Job: close an unused port in the floor plate of an undergravel filter, so that neither gravel nor water gets past. The user fits and removes it with a coin.

Datum is the port's axis, with z = 0 on its seat and angles anticlockwise from x, seen from above. The recess above the seat is 30 mm wide and 6 mm deep. The seat is two ledges 3 mm thick round a 25.4 mm hole with a 0.6 mm chamfer at its top, parted by two keyways 74° wide, centred at −18° and 162°. Under the ledges, posts at 19° to 37° and 199° to 217° stop the turn after 90° clockwise. Noses on them, at 26° and 206°, reach in to radius 11.9 mm between z −15.05 and −12.05. The glass is at z −15.05.

Gravel presses with 1 kPa. The plate is HIPS, under fresh water. Make 120,000 a year.

The cap is a 29.6 mm disc, 2 mm thick, that lies on the ledges. Below it hangs a 25 mm spigot with two ears, 70° wide and 3 mm thick, which pass the keyways and turn under the ledges with 0.4 mm of play.

Two tongues, 14 mm long and 1.8 mm thick, bend about 0.5 mm over the noses and click behind them. They are bowed like the spigot, so their centroid lies 1.17 mm from the outer face and 1.51 mm from the inner corners. The strain is 3 x 1.17 x 0.5 / 12² = 1.2% in tension outside, and 3 x 1.51 x 0.5 / 12² = 1.6% in compression inside. HIPS yields in tension at about 1.5%, so it takes this for a moment only, with little to spare.

Sharp roots would about double the strain there and take it past yield, so that the tongues would whiten and in time crack. The roots are therefore rounded to 0.8 mm, inside and out; the chamfer on the ledges leaves room for that. At 0.8 / 1.8 = 0.44 of the tongues' thickness, such a radius lets the strain rise by only about a fifth: to 1.22 x 1.2 = 1.46% outside, just within yield, and to 1.57 x 1.2 = 1.9% inside, in compression, of which HIPS bears more. The disc bends a little with the tongues, which eases both.

It is injection moulded. Windows in the disc above the ears let the mould reach their upper faces without slides. When the cap is locked, the ledges lie under the windows and close them to gravel. The port isn't watertight, though: water seeps round the spigot under the windows and round the disc over the keyways, through 33 x 0.3 + 38 x 0.2 = 18 mm². That is 0.2% of the plate's own slots, some 10,000 mm², so the filter draws no less through its gravel for it.

A ring knob stands on the disc, with a slot 2.6 mm wide and 4 mm deep for the coin. It ends only about 0.5 mm above the deck.

The model, in CadQuery:

```python
"""Port cap."""

import math
import cadquery as cq

DRAFT, SEAT_DRAFT, CORE_DRAFT = 1, 0.6, 0.5  # degrees: knob and coin slot; necks above the ears; spigot and tongues
ROOT_R = 0.4  # round the knob's foot
PLAY = 0.2
RIB_T = 1.2
PORT_D = 30
LEDGE_T = 3
SPIGOT_D = 25
SPIGOT_WALL = 2.5
EAR_T, EAR_GAP, EAR_R = 3, 2 * PLAY, 0.8  # the ears, their room under the ledge and the radius at their roots and the tongues'
EAR_ARC = 70
KEYWAY_ARC = 74
EAR_AT = -18
LEAD = 0.6
TONGUE_L, TONGUE_W, TONGUE_T, SLIT = 14, 8.5, 1.8, 1.2  # two spring tongues click past noses on the stops
TONGUE_SKEW = 2.5  # degrees: each leans in at its leading edge, and is bent furthest just before it clicks
CAP_T, KNOB_D, KNOB_H, KNOB_WALL = 2, 16, 6.5, 1.5
COIN_W, COIN_DEPTH = 2.6, 4  # a coin turns the sunken knob
FOOT_D = PORT_D - 2 * PLAY
EAR_TOP = -LEDGE_T - EAR_GAP
FOOT_Z = EAR_TOP - EAR_T


def lean(length, angle=SEAT_DRAFT):
    """What a drafted wall gains over a length."""
    return length * math.tan(math.radians(angle))


def pair(body):
    """A body and its twin, half a turn round the axis."""
    return body.union(body.rotate((0, 0, 0), (0, 0, 1), 180))


def bayonet():
    """Hangs under the disc: a spigot with two ears, and two spring tongues between slits."""
    r = SPIGOT_D / 2
    neck_r = r - lean(-FOOT_Z)
    ear = (
        cq.Workplane("XZ")
        .moveTo(r - SPIGOT_WALL / 2, FOOT_Z)
        .lineTo(FOOT_D / 2 - LEAD, FOOT_Z)
        .lineTo(FOOT_D / 2, FOOT_Z + LEAD)
        .lineTo(FOOT_D / 2, EAR_TOP)
        .lineTo(neck_r + EAR_R, EAR_TOP)
        .tangentArcPoint((neck_r, EAR_TOP + EAR_R), relative=False)
        .lineTo(neck_r, 0)
        .lineTo(r - SPIGOT_WALL / 2, 0)
        .close()
        .revolve(EAR_ARC, (0, 0, 0), (0, 1, 0))
        .rotate((0, 0, 0), (0, 0, 1), EAR_AT - EAR_ARC / 2)
    )

    # A ring with rounded roots, inside and out, cut to the tongue's width
    x = TONGUE_W / 2
    outer_y = math.sqrt(r**2 - x**2)
    inner_r = r - TONGUE_T
    mid = EAR_R * (1 - math.sqrt(0.5))  # from the disc and the tongue's face to the middle of a root's arc
    slim = lean(TONGUE_L - EAR_R, CORE_DRAFT)
    width = (
        cq.Workplane("XY")
        .center(0, PORT_D / 4)
        .rect(TONGUE_W, PORT_D / 2)
        .extrude(-PORT_D, taper=CORE_DRAFT)
    )
    tongue = (
        cq.Workplane("XZ")
        .moveTo(r + EAR_R, 0)
        .threePointArc((r + mid, -mid), (r, -EAR_R))
        .lineTo(r - slim, -TONGUE_L)
        .lineTo(inner_r + slim, -TONGUE_L)
        .lineTo(inner_r, -EAR_R)
        .threePointArc((inner_r - mid, -mid), (inner_r - EAR_R, 0))
        .close()
        .revolve(360, (0, 0, 0), (0, 1, 0))
        .intersect(width)
        .rotate((-x, outer_y, 0), (-x, outer_y, 1), -TONGUE_SKEW)
    )

    x = TONGUE_W / 2 + SLIT
    outer_y = math.sqrt(r**2 - x**2)
    inner_y = math.sqrt((r - SPIGOT_WALL) ** 2 - x**2)
    spigot = (
        cq.Workplane("XY")
        .moveTo(x, -outer_y)
        .threePointArc((r, 0), (x, outer_y))
        .lineTo(x, inner_y)
        .threePointArc((r - SPIGOT_WALL, 0), (x, -inner_y))
        .close()
        .extrude(FOOT_Z, taper=CORE_DRAFT)
    )
    return pair(spigot.union(ear)).union(pair(tongue))


def cap_windows():
    # Over the cap's ears; the port's ledges close them when it is locked
    window = (
        cq.Workplane("XZ")
        .polyline([(SPIGOT_D / 2, 0), (PORT_D / 2, 0), (PORT_D / 2, CAP_T), (SPIGOT_D / 2, CAP_T)])
        .close()
        .revolve(KEYWAY_ARC, (0, 0, 0), (0, 1, 0))
        .rotate((0, 0, 0), (0, 0, 1), EAR_AT - KEYWAY_ARC / 2)
    )
    return pair(window)


cap = cq.Workplane("XY").circle(FOOT_D / 2).extrude(CAP_T).cut(cap_windows()).union(bayonet())


# Ring knob with a bar, and a coin slot across both
knob_lean = lean(KNOB_H - CAP_T, DRAFT)
ring = (
    cq.Workplane("XZ")
    .polyline([
        (KNOB_D / 2 - KNOB_WALL, CAP_T),
        (KNOB_D / 2, CAP_T),
        (KNOB_D / 2 - knob_lean, KNOB_H),
        (KNOB_D / 2 - KNOB_WALL + knob_lean, KNOB_H),
    ])
    .close()
    .revolve(360, (0, 0, 0), (0, 1, 0))
)
bar = (
    cq.Workplane("XY", origin=(0, 0, CAP_T))
    .rect(KNOB_D - KNOB_WALL, RIB_T)
    .extrude(KNOB_H - CAP_T, taper=DRAFT)
)
cap = cap.union(ring.union(bar))
cap = (
    cap.edges("%CIRCLE")
    .filter(lambda e: abs(e.radius() - KNOB_D / 2) < 1e-4)
    .fillet(ROOT_R)
)
coin_slot = (
    cq.Workplane("XY", origin=(0, 0, KNOB_H))
    .rect(COIN_W, PORT_D)
    .extrude(-COIN_DEPTH, taper=DRAFT)
)

result = cap.cut(coin_slot)
```
